- The moving jaw of a clamp that presses a rack's steel tube against a fixed hook with 2 kN. 200 a year.
- Datum: midway between two 20 mm guide rods at x ±50; z up, in mm.
- It sits on the face of a slider, 136 wide, from z -23.4 to 19.6, with M8 threads at x ±24, z 0.
- Round each rod, a bush flange (30 across, 1.5 thick) stands out of the slider's face, and a rod wiper (32 across, 8 high overall) must be housed in front of it.
- A rubber strip, 20 wide and 6 thick, does the gripping, centred at z 28. It must not slide off.
- The tube comes down into an 80 mm mouth and may arrive about 10 off; raw welds on it can scrape the jaw.
- The lowest tube passes at z 57 when the clamp is down.

Scraping tubes call for steel, so the jaw is 15 mm S355 plate: laser-cut, then milled where it matters, tumbled and blackened.

It is 144 mm wide and reaches from the slider's lower edge to z 52, 5 mm under the lowest tube. A 12 mm bevel along the top gripping edge guides in a tube that arrives off the middle. The rubber strip lies in a groove 20.4 mm wide and 3 mm deep: half of it is held, and half stands proud. The groove is 0.4 mm wider than the strip and open at both ends, so the strip is glued in.

Two 32 mm holes run right through. They seat the wipers, and clear the bush flanges behind them, so the jaw lies flat on the slider. Countersunk M8 screws keep the gripping face free.

The strip lies above the slider, so the plate bends: 2,000 N × 8.4 mm = 17 N m over 3,460 mm³, with 12 mm left behind the groove, is 5 MPa.

The part in CadQuery (millimetres):

```python
"""Jaw. x runs across and y up from the rods' plane (the brief's z); z points out of the gripping face, towards the hook."""

import cadquery as cq

CLEAR = {3: 3.4, 4: 4.5, 5: 5.5, 6: 6.6, 8: 9, 10: 11, 12: 13.5}
LEAD_IN = 0.5  # chamfer on bores, seats and shaft ends
FORK_GAP = 20.4
FORK_FAR = 13.2
GUIDE_X = 50
JAW_T, JAW_HALF, JAW_TOP, JAW_LEAD = 15, 72, 52, 12  # jaw and hook alike: their tops above the rods' plane, and the bevels that open the mouth to 110
JAW_SCREW_X = 24
JAW_SINK = 18
WIPER = (32, 5, 8)
PAD_Z = 28
PAD_GROOVE = (20.4, 3)
JAW_LOW = -FORK_GAP / 2 - FORK_FAR


def grip_plate(low):
    """Jaw and hook alike: z = 0 is the gripping face, with the groove for a pad and the bevel that leads the tube in."""
    bevel = (
        cq.Workplane("YZ")
        .polyline([(JAW_TOP - JAW_LEAD, 0), (JAW_TOP, -JAW_LEAD), (JAW_TOP, 0)])
        .close()
        .extrude(JAW_HALF, both=True)
    )
    groove = (
        cq.Workplane("YZ")
        .center(PAD_Z, -PAD_GROOVE[1] / 2)
        .rect(*PAD_GROOVE)
        .extrude(JAW_HALF, both=True)
    )
    return (
        cq.Workplane("XY", origin=(0, low, -JAW_T))
        .box(2 * JAW_HALF, JAW_TOP - low, JAW_T, centered=(True, False, False))
        .edges("|Z")
        .fillet(4)
        .cut(bevel)
        .cut(groove)
    )


jaw = (
    grip_plate(JAW_LOW)
    .copyWorkplane(cq.Workplane("XY"))
    # seats of the wipers; the bushes' flanges lie behind them
    .rarray(2 * GUIDE_X, 1, 2, 1)
    .cskHole(WIPER[0], WIPER[0] + 2 * LEAD_IN, 90)
    .rarray(2 * JAW_SCREW_X, 1, 2, 1)
    .cskHole(CLEAR[8], JAW_SINK, 90)
)

result = jaw
```
